Two of these work side by side as the short half of a breaker's toggle; 4,000 a year.

Each joins a knee pin, 10.05 mm in diameter, to a hanger pin of 6 mm, 30 mm away. Both pins must be fast in both links, so that the pair moves as one; other parts turn on the pins.

Datum: the knee pin, with the line to the hanger pin as axis. When the toggle is closed, a round plate of 10 mm radius lies in the link's own plane, its centre 19.5 mm from the knee pin. As the breaker trips, the link's edge strikes a fixed steel nose between 10.5 and 17 mm along the axis, and the toggle folds. With the toggle closed, that nose stands 4.9 mm from the axis.

The pair carries about 3.1 kN in compression.

The pins have to be fast without screws or welds, so they are pressed in, and the press fits choose the steel. Bores of 10 and 5.95 mm give 0.05 mm of interference on each pin. The hoop stress is about 690 MPa at the large eye and 1,040 MPa at the small one. With the pin's pressure across it, that amounts to about 910 and 1,500 MPa (von Mises). Structural steel would yield; 450 HB wear plate, with a yield point of about 1,200 MPa, holds at the large eye. The small bore yields as its pin goes in, out to a radius of 2.975 × √(205,000 × 0.05 / (5.95 × 1,200)) = 3.57 mm. That is 0.6 mm of a 3.5 mm wall; the rest stays elastic and still presses on the pin with about 640 MPa, against 680 MPa had nothing yielded, so the pin stays fast. The hard plate also stands up to the tripping blow.

The link is laser-cut from 4 mm plate, and both eyes are reamed in one jig, so that the pair matches. Each eye has a 3.5 mm wall. The large one is thus 8.5 mm in radius and passes the round plate with 1 mm to spare.

The shank is 9 mm wide, which leaves 0.4 mm to the nose while the toggle is closed. Half of 3.1 kN over 36 mm² is only 43 MPa. Fillets of 3 mm blend it into the eyes.

The model, in FreeCAD:

```python
"""Upper link."""

import FreeCAD as App
import Part
from FreeCAD import Vector

DOWEL = 6
THIN = 4
PIN = 10
TIGHT = 0.05
UPPER_LINK = 30
EYE_WALL = 3.5
WAIST = 9

UPPER_BORES = (PIN, DOWEL - TIGHT)
length = UPPER_LINK
t = THIN
bores = UPPER_BORES
shank = Part.makeBox(length, WAIST, t, Vector(0, -WAIST / 2, 0))

eyes = [
    Part.makeCylinder(round(d) / 2 + EYE_WALL, t, Vector(x, 0, 0))
    for x, d in zip((0, length), bores)
]
# Turn the far eye so that its seam lies inside the shank
eyes[1] = eyes[1].rotated(Vector(length, 0, 0), Vector(0, 0, 1), 180)
link = shank.multiFuse(eyes).removeSplitter()

# Upright edges where the shank meets the eyes
corners = [
    e for e in link.Edges
    if e.BoundBox.ZLength > t / 2
    and 2 < min(e.CenterOfMass.x, length - e.CenterOfMass.x) < 10
]
link = link.makeFillet(3, corners)

for x, d in zip((0, length), bores):
    link = link.cut(Part.makeCylinder(d / 2, t, Vector(x, 0, 0)))

result = link
Part.show(result)
```
